- Drives two acetal wheel gears at once from one small motor in a maze robot.
- Datum: the motor's front face, measured outward along the shaft.
- Shaft: 1.98 mm across, ends at 13 mm. A flat, 0.79 mm from the axis, runs from 3 mm to the end.
- Wheel gears: 66 teeth, module 0.3, 20 degree involute, axes 14.55 mm from the shaft, teeth from 6 to 9 mm.
- Tyres: from 9.5 mm outward, reaching to 3.55 mm from the shaft's axis, so the wheels come off before the pinion.
- Motor screws: two, 5 mm from the axis, heads 3 mm across and ending at 4.5 mm, on 4 mm washers.
- The bracket's outer face is at 3.9 mm; tools can enter only between it and the wheel gears. Round the shaft it has a recess 15 mm across, with its floor at 2.6 mm.
- Peak torque 3.8 mN·m, both directions, about 5,500 rpm at top speed.
- A student must be able to take it off without heat or a puller. Ten are needed a year.

The centre distance fixes the teeth: 2 × 14.55/0.3 − 66 = 31. At peak the tooth force is only 3.8/4.65 = 0.8 N, so a 3 mm face is ample. Brass cuts well at this size and runs dry against acetal. Each tooth is thinned by 0.04 mm for backlash.

Removal decides the bore. A press fit would need a puller, so the bore is D-shaped and slides on, and the flat carries the torque. A 3 mm hub behind the teeth stops at the end of the shaft's flat, which puts the teeth level with the wheel gears.

An M1.6 set screw bears on the flat. It sits 1.3 mm behind the teeth, 4.7 mm from the motor, where its 0.7 mm key passes between bracket and gears. The hub is 5.5 mm across: nearly 2 mm of thread, yet clear of the washers.

The blank is turned, tapped and broached, then hobbed on its bore.

The part in CadQuery (millimetres):

```python
"""Pinion. z = 0 between hub and teeth. The D-shaped bore slides onto the motor's shaft up to the end of the flat, and a set screw on the flat holds it there.
With the wheels off it slides off again and frees the motor's screws."""

import math
import cadquery as cq

lead_in = 0.3
module = 0.3
pinion_teeth = 31
backlash = 0.04
pressure_angle = 20
pinion_w, pinion_hub_d, pinion_hub_l = 3, 5.5, 3
set_screw_d = 1.6
set_screw_z = -1.3
shaft_d = 2
flat_depth = 0.2


def gear_outline(teeth):
    """Involute teeth, the first one on +x, each thinned by the backlash."""
    pitch_r, pressure = module * teeth / 2, math.radians(pressure_angle)
    base_r, tip_r, root_r = pitch_r * math.cos(pressure), pitch_r + module, pitch_r - 1.25 * module

    def flank(r, tooth, way):
        roll = math.acos(min(base_r / r, 1))
        half = (math.pi * module / 2 - backlash) / (2 * pitch_r) + math.tan(pressure) - pressure - math.tan(roll) + roll
        angle = 2 * math.pi * tooth / teeth + way * half
        return r * math.cos(angle), r * math.sin(angle)

    outline = cq.Workplane("XY").moveTo(*flank(root_r, 0, -1))
    for k in range(teeth):
        if k > 0:
            outline = outline.lineTo(*flank(root_r, k, -1))
        outline = (
            outline.threePointArc(flank(pitch_r, k, -1), flank(tip_r, k, -1))
            .lineTo(*flank(tip_r, k, 1))
            .threePointArc(flank(pitch_r, k, 1), flank(root_r, k, 1))
        )
    return outline.close()


hub = (
    cq.Workplane("XY")
    .circle(pinion_hub_d / 2)
    .extrude(-pinion_hub_l)
    .faces("<Z")
    .edges()
    .chamfer(lead_in)
)

flat_x = shaft_d / 2 - flat_depth
flat_y = math.sqrt((shaft_d / 2) ** 2 - flat_x**2)
bore = (
    cq.Workplane("XY", origin=(0, 0, -pinion_hub_l))
    .moveTo(flat_x, flat_y)
    .threePointArc((-shaft_d / 2, 0), (flat_x, -flat_y))
    .close()
    .extrude(pinion_hub_l + pinion_w)
)

set_screw = (
    cq.Workplane("YZ", origin=(0, 0, set_screw_z))
    .circle(set_screw_d / 2)
    .extrude(pinion_hub_d)
)

pinion = gear_outline(pinion_teeth).extrude(pinion_w).union(hub).cut(bore).cut(set_screw)

result = pinion
```
